- Keeps coolant and chips off four motors and their plugs at a robot's elbow.
- Datum: elbow axis and the arm's middle plane; X forward, Y left, Z up, in mm.
- It closes on a flat face at X = 102, which may be tapped near its edge. The face spans Y −121 to 131 up to Z 240, and Y −116 to 171 from Z 106 down to −93.
- Three 60 mm square motors run back to X = −63, with axes at (Y, Z) = (−40, 115), (40, 115) and (4, 179). One of 80 mm lies along Y at X = 60, Z = 0, and ends at Y = 144.
- The three stand on a 15 mm plate on the face, within Y −86 to 106 and Z 41 to 222. A junction block on a bracket stands behind the fourth, within X −52 to 13, Y −46 to 78 and Z −31 to 31.
- A round joint housing, 91 in radius about the elbow axis, passes out through the right side from Y = −73.
- The lower arm sweeps past at Y = −123. A plate hangs above at Z = 257, so the cover comes off rearward.
- Air inside to 70 °C; knocks from outside. 1,500 a year.

One box round everything would be bulky, so the cover has two lobes: an upper one over the three level motors and a lower one over the crosswise motor and the junction block. The sides flare by up to 13 mm over the last 34 mm to meet the wider face.

At 1,500 a year a mould pays, and PC-ABS takes knocks and 70 °C. The wall is 3 mm, with 2° of draft toward the face, but only 1.1° in the screws' notches and channels. The opening for the round joint housing runs out to the rim, so the mould opens straight, without a slide.

The rim stops 2 mm short of the face, and the opening leaves the same gap round the joint housing. Both gaps suit 3 mm foam squeezed by a third.

Eight M6 screws sit in notches and channels, where a long key reaches them from behind. Their lugs are 4 mm thick, with 8.6 mm holes for steel sleeves that keep the screws' force off the plastic. If the four lugs on the left ended at the flared side, they would keep only 1.4 mm outside the hole at the rim and nothing at the back, where the hole would break out by 0.3 mm. So these lugs reach out past the side, to Y = 132 on the upper lobe and Y = 172 on the lower, which leaves at least 3 mm. They stand 1 mm over the edge of the face there. Where the lobes meet, the groove on the outside has a radius of 1.5 mm, so knocks don't start a crack.

The part in CadQuery (millimetres):

```python
"""Elbow cover."""

import math
import cadquery as cq


def polar(radius, angle):
    return radius * math.cos(math.radians(angle)), radius * math.sin(math.radians(angle))


FINE_STOCK = 1.5
COVER_GAP = 2
SPLIT_X = 102
CHEEK_R = 91
CHEEK_LEFT = -73
COVER_WALL, COVER_ROUND, COVER_DRAFT, COVER_LUG = 3, 16, 2, 4
COVER_CORNER = COVER_WALL / 2  # inside radius where the lobes meet, and along the screws' notches
LUG_END = (7.5, 6.5)  # the left lugs' reach from the screw's axis, past the flared side, and their half width there
LIMITER_OUTSIDE, LIMITER_WIDTH, LIMITER_FLANGE = 8.4, COVER_LUG + COVER_GAP, (11.5, 1)  # keeps the screws' load off the plastic
UPPER_LOBE = [(SPLIT_X, 240), (-56, 231), (-95, 137), (-93, 56), (-70, 36), (SPLIT_X, 30)]
LOWER_LOBE = [(SPLIT_X, 106), (-76, 44), (-52, -78), (SPLIT_X, -92)]
UPPER_SIDES, LOWER_SIDES = (-108, 118), (-98, 158)
UPPER_BLEND, LOWER_BLEND = (UPPER_LOBE[1], 36), (LOWER_LOBE[2], 45)  # the corner of each lobe that is blended more widely, and its radius
SKIRT = (13, 34)  # the sides flare so far, over this length, toward the rim
COVER_SCREWS = [(124.5, 210, 0, 40), (124.5, 126, 0, 40), (164.5, 54, 0, 40), (164.5, -62, 0, 40), (-100, 200, 180, 200), (-100, 120, 180, 200), (60, 233, 90, 200), (-50, 233, 90, 200)]
COVER_GRIP = LIMITER_WIDTH + LIMITER_FLANGE[1]


def boxy(rows):
    """A loft along x through rounded rectangles: level, two ranges and the corner radius."""
    wires = [
        cq.Workplane("YZ", origin=(x, (y0 + y1) / 2, (z0 + z1) / 2))
        .rect(y1 - y0 - 2 * radius, z1 - z0 - 2 * radius)
        .offset2D(radius)
        .val()
        for x, y0, y1, z0, z1, radius in rows
    ]
    return cq.Workplane(obj=cq.Solid.makeLoft(wires, True))


def seams(body, tool, joined, limit):
    """The edges along which the surfaces of a body and a tool meet, as far as the limit along x."""
    old = cq.Compound.makeCompound(body.edges().vals() + tool.edges().vals())
    found = []
    for edge in joined.edges().vals():
        middle = edge.positionAt(0.5)
        point = cq.Vertex.makeVertex(*middle.toTuple())
        if middle.x < limit and tool.val().distance(point) < 0.005 and old.distance(point) > 0.005:
            found.append(edge)
    return found


def lobe(profile, sides, blend, inset):
    """One lobe of the elbow cover, or with an inset the room in it."""
    lean, (flare, skirt) = math.tan(math.radians(COVER_DRAFT)), SKIRT
    side = profile
    if inset:
        wire = cq.Workplane("XY").polyline(profile).close().offset2D(-inset, "intersection").val()
        middle = wire.Center()
        corners = sorted(wire.Vertices(), key=lambda v: math.atan2(v.Y - middle.y, v.X - middle.x))
        side = [(SPLIT_X if v.X > 90 else v.X, v.Y) for v in corners]
    walls = [[(SPLIT_X, y + way * (inset - flare)), (SPLIT_X - skirt, y + way * (inset + skirt * lean)), (SPLIT_X - 210, y + way * (inset + 210 * lean))] for y, way in zip(sides, (1, -1))]
    plan = (
        cq.Workplane("XY", origin=(0, 0, -200))
        .polyline(walls[0] + walls[1][::-1])
        .close()
        .extrude(500)
        .edges("|Z")
        .edges(">>X[1]")
        .fillet(40 + inset)
    )
    (x, z), radius = blend
    solid = (
        cq.Workplane("XZ")
        .polyline(side)
        .close()
        .extrude(200, both=True)
        .intersect(plan)
        .edges("|Y")
        .edges(cq.selectors.NearestToPointSelector((x, 0, z)))
        .fillet(radius - inset)
    )
    smooth = sorted(solid.edges("|Y").vals(), key=lambda e: (e.Center() - cq.Vector(x, 0, z)).Length)[:2]
    sharp = [e for e in solid.edges().vals() if e not in smooth and (e.Center().x < 0 or e.BoundingBox().xlen > 1)]
    beyond = cq.Workplane("YZ", origin=(SPLIT_X - COVER_GAP, 0, 0)).rect(1000, 1000).extrude(20)
    return solid.newObject(sharp).fillet(COVER_ROUND - inset).cut(beyond)


def screw_notch(y, z, way, length, grow):
    """The notch or channel in which one of the cover's screws sits."""
    floor, flare = SPLIT_X - COVER_GAP - COVER_LUG, length / 50
    ends = [(SPLIT_X if grow else floor, -6 - grow, 7 + grow), (floor - length, -6 - flare - grow, 7 + flare + grow)]
    notch = boxy([(x, inner, 40, -half, half, 6 + grow) for x, inner, half in ends])
    return notch.rotate((0, 0, 0), (1, 0, 0), way).translate((0, y, z))


def elbow_cover_skin(inset=0):
    rim, outer = SPLIT_X - COVER_GAP, COVER_CORNER + COVER_WALL
    upper = lobe(UPPER_LOBE, UPPER_SIDES, UPPER_BLEND, inset)
    lower = lobe(LOWER_LOBE, LOWER_SIDES, LOWER_BLEND, inset)
    skin = upper.union(lower)
    skin = skin.newObject(seams(upper, lower, skin, rim - 0.01)).fillet(COVER_CORNER + inset)
    for *place, length in COVER_SCREWS:
        notch = screw_notch(*place, length, inset)
        notched = skin.cut(notch)
        floor, radius = (rim, COVER_CORNER) if inset else (rim - COVER_LUG, outer if length > 2 * SKIRT[1] else COVER_CORNER)
        skin = notched.newObject(seams(skin, notch, notched, floor - 0.01)).fillet(radius)
    return skin


def screw_lug(y, z):
    """The end of a lug on the left, which keeps a full wall outside the screw's hole."""
    rim, (reach, half), lean = SPLIT_X - COVER_GAP, LUG_END, COVER_LUG * math.tan(math.radians(COVER_DRAFT))
    return boxy([(rim - COVER_LUG, 0, reach - lean, lean - half, half - lean, 3), (rim, 0, reach, -half, half, 3)]).translate((0, y, z))


def cheek_opening(gap=COVER_GAP, right=-140):
    """An opening round the elbow axis that widens by its draft toward the face."""
    parting, radius = SPLIT_X - FINE_STOCK, CHEEK_R + gap
    u, v = polar(radius, 90 + COVER_DRAFT)
    high = v + (parting - u) * math.tan(math.radians(COVER_DRAFT))
    plan = (
        cq.Workplane("XY", origin=(0, 0, -110))
        .polyline([(-100, right - 1), (parting, right - 5), (parting, CHEEK_LEFT + 2 + gap), (-100, CHEEK_LEFT - 2 + gap)])
        .close()
        .extrude(220)
    )
    return (
        cq.Workplane("XZ", origin=(0, -60, 0))
        .moveTo(u, v)
        .threePointArc((-radius, 0), (u, -v))
        .lineTo(parting, -high)
        .lineTo(parting, high)
        .close()
        .extrude(90)
        .intersect(plan)
    )


def make_elbow_cover():
    cover = elbow_cover_skin().cut(elbow_cover_skin(COVER_WALL)).cut(cheek_opening())
    for y, z, way, _ in COVER_SCREWS:
        if way == 0:
            cover = cover.union(screw_lug(y, z))
    holes = (
        cq.Workplane("YZ", origin=(SPLIT_X, 0, 0))
        .pushPoints([(y, z) for y, z, _, _ in COVER_SCREWS])
        .circle((LIMITER_OUTSIDE + 0.2) / 2)
        .extrude(-COVER_GRIP)
    )
    return cover.cut(holes)


result = make_elbow_cover()
```
